The cargo deck of a delivery robot closes a frame opening 360 mm wide and 410 mm long. The rails round it have a groove 6 mm high and 6 mm deep; the corners are solid blocks, and the front one at -x and the rear one at +x have no post under them. A soft 4 mm strip goes above the deck in the groove and should end up 3 mm thick. Datum: middle of the front rail's inner face, distances to the rear.

- Pillars below, M5: (-65, 70), (65, 340), (94, 15), (-94, 395), (-168, 104), (168, 306).
- Cold box: feet at ±140, 166 and 342; M5 thumb screws from above at ±41, 18 and 397. It covers 75 to 375.
- Leads through 20 mm grommets for 3 mm sheet: (0, 113), (80, 395).
- Other cargo comes with M6 bolts at 50 mm steps.

Load: 600 N in a bump. Rain and sun; the gap below the deck is open at its sides, and its floor is sealed. Ten a year.

The groove sets the thickness: 3 mm of plate on the lower lip leaves 3 mm for the strip, and the grommets want 3 mm too. The deck is laser-cut from 6061-T6 and anodised.

Its edges reach 5 mm into the grooves on all four sides. The corners are cut back so that the plate clears the solid blocks. With six pillars inside the opening, the 600 N doesn't have to span from rail to rail.

The thumb-screw holes are 6.4 mm, for pressed-in M5 nuts, so the box comes off from above with no loose nuts. Twenty 6.6 mm holes in 50 mm rows take the M6 bolts of other cargo, at x = 75 and 125 on each side.

Three windows with 12 mm corners save about 0.16 kg. They lie wholly under the cold box, which keeps the rain off them, and clear of its feet. With other cargo they can lie open, and rain then falls through onto the sealed floor of the gap below.

CAD program (CadQuery, mm):

```python
"""Top deck. Its edges lie on the lower lips of the top rails' slots.

y = 0 lies 80 mm behind the brief's datum, and z = 0 is the underside of the deck.
"""

import cadquery as cq


def pair(x, y=0):
    """A point and its mirror image across x = 0."""
    return [(x, y), (-x, y)]


CLEAR = {3: 3.4, 4: 4.5, 5: 5.5, 6: 6.6, 8: 9}
CLINCH = {3: (4.2, 6.3, 1.5), 5: (6.4, 8.7, 2)}  # hole, body, height
PROFILE = 20
BODY_W, FRONT, REAR = 400, -100, 350
BODY_L, MIDDLE = REAR - FRONT, (FRONT + REAR) / 2
CROSS_L, SIDE_L = BODY_W - 2 * PROFILE, BODY_L - 2 * PROFILE
GROMMET_HOLE = 20
DECK_T = 3
DECK_LAP = 5
DECK_WINDOWS = [(48, 220, 0), (30, 150, 100), (30, 150, -100)]


def opposite(x, y):
    """A point and the one diagonally across the body from it."""
    return [(x, y), (-x, 2 * MIDDLE - y)]


DECK_PILLARS = opposite(-65, -10) + opposite(94, -65)
CORNER_PILLARS = opposite(-168, 24)  # beside the rails: they carry the two corners that have no post
DECK_GROMMETS = [(0, 33), (80, 315)]
PAYLOAD_HOLES = [(x, y) for x in (-125, -75, 75, 125) for y in range(25, 226, 50)]  # for M6 bolts, on a grid of 50
COOLER_Y = 53  # front of the cold box's shell; the box's front cover, 58 deep, lies before it
SHELL_D = 242
CLAMP_X = 41
THUMB_Y = (-62, 317)


def slab(length, width, z0, z1, radius, at):
    """A rectangle with round corners, extruded from z0 to z1."""
    return (
        cq.Workplane("XY", origin=(*at, z0))
        .box(length, width, z1 - z0, centered=(True, True, False))
        .edges("|Z")
        .fillet(radius)
    )


THUMB_HOLES = [p for y in THUMB_Y for p in pair(CLAMP_X, y)]

deck = slab(CROSS_L + 2 * DECK_LAP, SIDE_L - 2, 0, DECK_T, 1, (0, MIDDLE)).union(
    slab(CROSS_L - 2, SIDE_L + 2 * DECK_LAP, 0, DECK_T, 1, (0, MIDDLE))
)
deck = (
    deck.faces(">Z")
    .workplane(origin=(0, 0, DECK_T))
    .pushPoints(DECK_PILLARS + CORNER_PILLARS)
    .hole(CLEAR[5])
    .pushPoints(DECK_GROMMETS)
    .hole(GROMMET_HOLE)
    .pushPoints(THUMB_HOLES)
    .hole(CLINCH[5][0])
    .pushPoints(PAYLOAD_HOLES)
    .hole(CLEAR[6])
)
for width, length, x in DECK_WINDOWS:
    deck = deck.cut(slab(width, length, 0, DECK_T, 12, (x, COOLER_Y + SHELL_D / 2)))

result = deck
```
